A plastering machine's drive box comes down over a foot pump that stays on the base, so the box has a recess for it, and this part forms the recess's left side and back against dripping mortar. Measured in x from the machine's middle, y toward the wall from the mast centres and z from the ground, it meets the floor at z 249, the front wall's inner face at y −219.8 with an M5 screw at x 98, z 264, and a 2 mm sheet that closes the top from z 365 and the right side from x 193. The window in the front wall begins at x 113; the pump's 46 mm head stands at x 148, y −155, the box shifts 10 mm either way in y, and a turning shaft's surface lies at y −110.5. The yearly need is 300.

The depth is the tight dimension. The pump's head reaches y −132, and the box can move 10 mm toward the operator. With the recess's back at y −118, 4 mm is left. The metal lies behind that face, so a 2 mm sheet ends at −116 and clears the shaft by 5.5 mm.

One laser-cut blank with two bends makes a front flange, the side and the back. The side's inner face is in line with the window's edge at x 113. The flange is 25 mm wide and has a hole for a pressed-in M5 nut, so the screw goes in from outside.

The back runs on to x 195, behind the 2 mm sheet on the right, and the piece is 118 mm high, up to the top of the roof sheet. Both edges give a corner that is easy to weld. It is S235, powder coated once the hood is welded.

CAD program (CadQuery, mm):

```python
"""Hood back. Left side and back of the recess that the pump stands in.

The part's origin lies at x 153, y -219.8, z 249 as measured on the machine; the axes point the same ways.
"""

import cadquery as cq

CLINCH_HOLE = {4: 5.4, 5: 6.4, 6: 8.7}

BOX_Z = 247
SKIN = 1.2
WALL_Y = -221
FLOOR_T = 2
FLOOR_TOP = BOX_Z + FLOOR_T
WINDOW_X, WINDOW_TOP, HOOD_BACK, HOOD_T = (113, 193), 365, -118, 2
HOOD_SCREWS = [(98, 264), (208, 264)]

FLOOR_FRONT = WALL_Y + SKIN
HOOD = cq.Vector(sum(WINDOW_X) / 2, FLOOR_FRONT, FLOOR_TOP)

left, right = WINDOW_X
height = WINDOW_TOP + HOOD_T - FLOOR_TOP

# Folded sheet: flange on the wall, left side, back
hood = (
    cq.Workplane("XY", origin=(0, 0, FLOOR_TOP))
    .polyline([
        (left - 25, FLOOR_FRONT),
        (left, FLOOR_FRONT),
        (left, HOOD_BACK),
        (right + HOOD_T, HOOD_BACK),
        (right + HOOD_T, HOOD_BACK + HOOD_T),
        (left - HOOD_T, HOOD_BACK + HOOD_T),
        (left - HOOD_T, FLOOR_FRONT + HOOD_T),
        (left - 25, FLOOR_FRONT + HOOD_T),
    ])
    .close()
    .extrude(height)
)

# The inside radius of a bend is one thickness
for x, y, radius in [
    (left - HOOD_T, FLOOR_FRONT + HOOD_T, HOOD_T),
    (left, FLOOR_FRONT, 2 * HOOD_T),
    (left, HOOD_BACK, HOOD_T),
    (left - HOOD_T, HOOD_BACK + HOOD_T, 2 * HOOD_T),
]:
    bend = cq.selectors.NearestToPointSelector((x, y, FLOOR_TOP + height / 2))
    hood = hood.edges("|Z").edges(bend).fillet(radius)

screw_holes = (
    cq.Workplane("XZ", origin=(0, FLOOR_FRONT, 0))
    .pushPoints(HOOD_SCREWS[:1])
    .circle(CLINCH_HOLE[5] / 2)
    .extrude(-HOOD_T)
)

result = hood.cut(screw_holes).translate(HOOD * -1)
```
